A toy car carries a captive magnet in a pocket that opens downward. This part closes the pocket, and steel paper clips cling to it until they are pulled off by hand.

- Pocket: 18.4 mm across, holding a ferrite disc of 6.2 g whose face is flush with the case.
- Case: 46 mm long and 25 mm wide, with ends of 7 mm radius and tapered flanks. The cover may not stick out beyond it.
- Two screws, 2.2 mm across with 4 mm heads, sit 16 mm each side of the pocket's middle. The rear one also locks the battery drawer, and is turned back four turns, or 3.2 mm, at each change of cells.
- The case's underside is 5.5 mm above the floor. The magnet must still lift clips of 0.35 g from the floor, so every tenth of a millimetre counts.
- It must keep the magnet in after drops and under a child's fingers.
- 10,000 a year.

Thickness is a compromise here: the cover adds to the gap between magnet and clip, yet it alone keeps the magnet from falling out. PET film of 0.5 mm is tough, does not shield the field, and leaves 5.0 mm to the floor. A layer of 2.5 mm board would put hanging clips five times as far from the magnet.

The film is laser cut to the outline of the case, so no edge stands out for a fingernail or an obstacle to lift. It overlaps the pocket by 3.3 mm at the sides and much more toward the screws.

The two holes are 2.4 mm across, so the 2.2 mm screws pass freely and their 4 mm heads clamp the film. Each head covers 0.8 mm of film all round its hole. Whether that holds in a drop is to be tested.

While the rear screw is turned back for new cells, its head does not clamp the film, which can sag 3.2 mm there. The disc is 5 mm thick, so it stays in its pocket. If that screw is taken right out, the film can swing aside and let the magnet fall, and a swallowed magnet is dangerous. The car's instructions must therefore say: four turns and no more, by an adult, and drive the screw home before play.

The model, in build123d:

```python
"""Magnet cover."""

import math
from build123d import *

PLAY = 0.2  # on the diameter of the screw holes
SEAT_W = 25
SEAT_END_R = 7
COVER_T = 0.5
SCREW_PITCH = 32
SCREW_D = 2.2  # ISO 7049 ST2.2: it passes the cover freely and bites in the case above


def polar(radius, angle):
    return radius * math.cos(math.radians(angle)), radius * math.sin(math.radians(angle))


thickness = COVER_T
screw_hole = SCREW_D + PLAY
pocket = 0

lean = math.degrees(math.acos((SEAT_W - 2 * SEAT_END_R) / SCREW_PITCH))
(x0, y0), (x1, y1) = polar(SEAT_W / 2, lean), polar(SEAT_END_R, lean)
x1 += SCREW_PITCH / 2
with BuildPart() as layer:
    with BuildSketch():
        with BuildLine():
            for way in (-1, 1):
                ThreePointArc((-x0, way * y0), (0, way * SEAT_W / 2), (x0, way * y0))
                ThreePointArc((way * x1, -y1), (way * (SCREW_PITCH / 2 + SEAT_END_R), 0), (way * x1, y1))
                for side in (-1, 1):
                    Line((way * x0, side * y0), (way * x1, side * y1))
        make_face()
        with GridLocations(SCREW_PITCH, 0, 2, 1):
            Circle(screw_hole / 2, mode=Mode.SUBTRACT)
        if pocket:
            Circle(pocket / 2, mode=Mode.SUBTRACT)
    extrude(amount=thickness)

result = layer.part
```
